- Raised housing on a firefighting robot's deck: it covers the electronics bay and carries the water cannon's valve. x runs rearward, y right, z up from the deck.
- Deck opening: x −226 to −54, y ±98. A 3 mm seal cord surrounds it on x −237, x −49 and y ±107.
- M5 threads below: y ±119.5 at x −230 to −65, every 33; also (−262, ±52) and (−248, ±102).
- Valve feet on plane z 46: M8 at x −227.5 and −132.5, y ±90. One pair pulls up to 2 kN.
- M12 × 1.5 cable glands on top: x −114 and −78 at y ±94; x −96 and −60 at y ±82.
- Facing forward at z 24: camera, M20 × 1.5, at x −272, y 0, its collar held by M3 at ±22 × ±17; sockets at x −242, y ±80, holes 19 (left) and 15 (right), M3 on a 24 square.
- Room: x −304 to −33, y ±125, clear of deck screws at (−280, ±119.5).
- Wet, outdoors; 30 a year.

Valve thrust, seal and cable entries all meet in this piece, so I make it one block without joints to leak. Thirty a year don't pay for a casting pattern; it is milled from solid 6061 and powder coated.

The roof is 12 mm thick. That gives the M8 foot screws one and a half diameters of thread for about 1 kN each, and holds the glands' threads too. The foot screws' holes run right through into the bay, so these screws are set with sealing thread lock. So are the camera's thread and the four M5 screws in front, which go through the deck outside the seal cord. The room below is 34 mm deep with 9 mm corners for the cutter.

Its walls stand on the seal cord: the room ends at y ±101 and the wall runs out to 111 or 113, with the cord at 107 between. Outside the wall a 5 mm flange takes the M5 screws, whose heads just clear it.

In front, the socket wall is 10 mm thick. The nose reaches 30 mm further, so the camera's thread has 20 mm of length and a core hole leads its cable into the bay.

The part in build123d (millimetres):

```python
"""Pedestal."""

import math
from functools import cache
from build123d import *

SIDES = (-1, 1)
PITCH = {2: 0.4, 3: 0.5, 4: 0.7, 5: 0.8, 6: 1, 8: 1.25, 10: 1.5, 12: 1.75, 14: 2}
CLEARANCE = {2: 2.4, 3: 3.4, 4: 4.5, 5: 5.5, 6: 6.6, 8: 9, 10: 11, 12: 13}
GLAND_THREAD = 12
CHARGE_SHELL, SERVICE_SHELL = (19, 23), (15, 17)  # panel hole and barrel of the two flange sockets: neither takes the other's plug
SIDE_IN, SIDE_T = 110, 15
SIDE_OUT = SIDE_IN + SIDE_T
EDGE_ROW = 119.5
PEDESTAL_SCREWS = tuple(range(-230, -64, 33))
PEDESTAL_FRONT, PEDESTAL_REAR, PEDESTAL_NOSE, PEDESTAL_HALF, PEDESTAL_H, PEDESTAL_FLANGE = -242, -45, -272, 113, 46, 5
PEDESTAL_ROOM, PEDESTAL_ROOF = (-232, -53, 101), 12
PEDESTAL_STEP, PEDESTAL_INSET, PEDESTAL_BLEND = (-134, -126), 2, 2
WING_SCREWS = [(x, s * y) for x, y in ((-262, 52), (-248, 102)) for s in SIDES]
EYE_Z = 24
EYE_THREAD = 20
SOCKET_Y = 80
EYE_SCREWS = [(x, y) for x in (-22, 22) for y in (-17, 17)]
SOCKET_SCREWS = [(x, y) for x in (-12, 12) for y in (-12, 12)]
GLAND_ROW = [(-114, 94), (-96, 82), (-78, 94), (-60, 82)]  # staggered, so that a socket spanner goes over each
FINE = 1.5
LONG_R = 65
PAN_X = -300
VALVE_L = 80
SADDLE_T = 15
SADDLE_SCREW_Y = 90
VALVE_X = PAN_X + LONG_R + SADDLE_T + VALVE_L / 2
SADDLE_X = [VALVE_X + s * (VALVE_L + SADDLE_T) / 2 for s in SIDES]


def at(origin=(0, 0, 0), up=(0, 0, 1), x=None):
    """A frame at origin with its z along up."""
    return Location(Plane(origin, x_dir=x or ((1, 0, 0) if abs(up[0]) < 0.9 else (0, 1, 0)), z_dir=up))


def on(frame, points, z=0):
    return [frame * Pos(u, v, z) for u, v in points]


def heading(frame, way=(0, 0, 1)):
    return tuple((frame * Pos(*way)).position - frame.position)


TOP = Location()


def outline(points):
    """A face through corners (x, y) or (x, y, radius)."""
    corners = []
    for before, here, after in zip([points[-1], *points[:-1]], points, [*points[1:], points[0]]):
        p = Vector(here[:2])
        a, b = (Vector(before[:2]) - p).normalized(), (Vector(after[:2]) - p).normalized()
        r, half = here[2] if len(here) > 2 else 0, math.radians(a.get_angle(b)) / 2
        corners.append((p + a * (r / math.tan(half)), p + (a + b).normalized() * (r / math.sin(half) - r), p + b * (r / math.tan(half))) if r else (p, None, p))
    edges = []
    for (start, middle, end), following in zip(corners, corners[1:] + corners[:1]):
        if middle is not None:
            edges.append(Edge.make_three_point_arc(start, middle, end))
        if (following[0] - end).length > 1e-6:
            edges.append(Edge.make_line(end, following[0]))
    return Face(Wire(edges))


def box(x0, x1, y0, y1, r=0):
    return [(x0, y0, r), (x1, y0, r), (x1, y1, r), (x0, y1, r)]


def span(size, r=0, grow=0):
    front, rear, half = size
    return box(front - grow, rear + grow, -half - grow, half + grow, r)


def both_y(half):
    return [*half, *[(p[0], -p[1], *p[2:]) for p in reversed(half)]]


def pad(shape, z0, z1, frame=TOP, mode=Mode.ADD):
    """Extrudes an outline or a sketch from z0 to z1 of a frame."""
    face = outline(shape) if isinstance(shape, list) else shape
    extrude(frame * Pos(0, 0, z0) * face, z1 - z0, dir=heading(frame), mode=mode)


def pocket(shape, z0, z1, frame=TOP):
    pad(shape, z0, z1, frame, Mode.SUBTRACT)


def section(profile):
    """The half section through corners (diameter, z) or (diameter, z, chamfer)."""
    corners, points = [Vector(p[0] / 2, 0, p[1]) for p in profile], []
    for k, (corner, given) in enumerate(zip(corners, profile)):
        neighbours = corners[k - 1], corners[(k + 1) % len(corners)]
        points += [corner + (n - corner).normalized() * given[2] for n in neighbours] if len(given) > 2 else [corner]
    return Face(Wire.make_polygon(points))


def sink(frames, profile):
    tool = Solid.revolve(section([(0, 0), *profile, (0, profile[-1][1])]), 360, Axis.Z)
    add([frame * tool for frame in frames], mode=Mode.SUBTRACT)


def drilled(frames, d, depth):
    sink(frames, [(d, 0), (d, -depth)])


def clear(frames, size, depth):
    drilled(frames, CLEARANCE[size], depth)


def tapped(frames, size, grip):
    """A blind thread for a screw that goes in by grip, with the tap's lead and the core hole under it."""
    pitch = PITCH[size]
    thread = math.ceil(2 * (grip + 1.6 * pitch)) / 2
    sink(frames, [(size, 0), (size, -thread), (size - pitch, -thread), (size - pitch, -thread - math.ceil(4 * pitch) / 2)])


def edge_row(xs):
    return [(x, s * EDGE_ROW) for x in xs for s in SIDES]


GLANDS = [(x, s * y) for s in SIDES for x, y in GLAND_ROW]
FEET = [(x, s * SADDLE_SCREW_Y) for s in SIDES for x in SADDLE_X]
EYE = at((PEDESTAL_NOSE, 0, EYE_Z), (-1, 0, 0))
SOCKETS = [at((PEDESTAL_FRONT, s * SOCKET_Y, EYE_Z), (-1, 0, 0)) for s in SIDES]


@cache
def make_pedestal():
    top, narrow = Pos(0, 0, PEDESTAL_H), PEDESTAL_HALF - PEDESTAL_INSET
    with BuildPart() as pedestal:
        pad(both_y([(PEDESTAL_REAR, SIDE_OUT, 4), (-254, SIDE_OUT, 8), (-254, 74, 10), (PEDESTAL_NOSE, 56, 6)]), 0, PEDESTAL_FLANGE)
        pad(both_y([(PEDESTAL_REAR, narrow, 4), (PEDESTAL_STEP[1], narrow, 12), (PEDESTAL_STEP[0], PEDESTAL_HALF, 8), (PEDESTAL_FRONT, PEDESTAL_HALF, 8), (PEDESTAL_FRONT, 58, 10), (PEDESTAL_NOSE, 30, 6)]), 0, PEDESTAL_H)
        fillet(pedestal.edges().group_by(Axis.Z)[-1], PEDESTAL_BLEND)
        pocket(span(PEDESTAL_ROOM, 9), 0, PEDESTAL_H - PEDESTAL_ROOF)
        clear(on(TOP, edge_row(PEDESTAL_SCREWS) + WING_SCREWS, PEDESTAL_FLANGE), 5, PEDESTAL_FLANGE)
        drilled(on(top, FEET), 8, PEDESTAL_ROOF)
        drilled(on(top, GLANDS), GLAND_THREAD, PEDESTAL_ROOF)
        sink([EYE], [(EYE_THREAD, 0), (EYE_THREAD, -20), (EYE_THREAD - FINE, -20), (EYE_THREAD - FINE, PEDESTAL_NOSE - PEDESTAL_ROOM[0])])  # M20 x 1.5 for the driving camera
        tapped(on(EYE, EYE_SCREWS), 3, 7)
        for socket, (hole, _) in zip(SOCKETS, (CHARGE_SHELL, SERVICE_SHELL)):
            drilled([socket], hole, PEDESTAL_ROOM[0] - PEDESTAL_FRONT)
        tapped([hole for socket in SOCKETS for hole in on(socket, SOCKET_SCREWS)], 3, 5)
    return pedestal.part


result = make_pedestal()
```
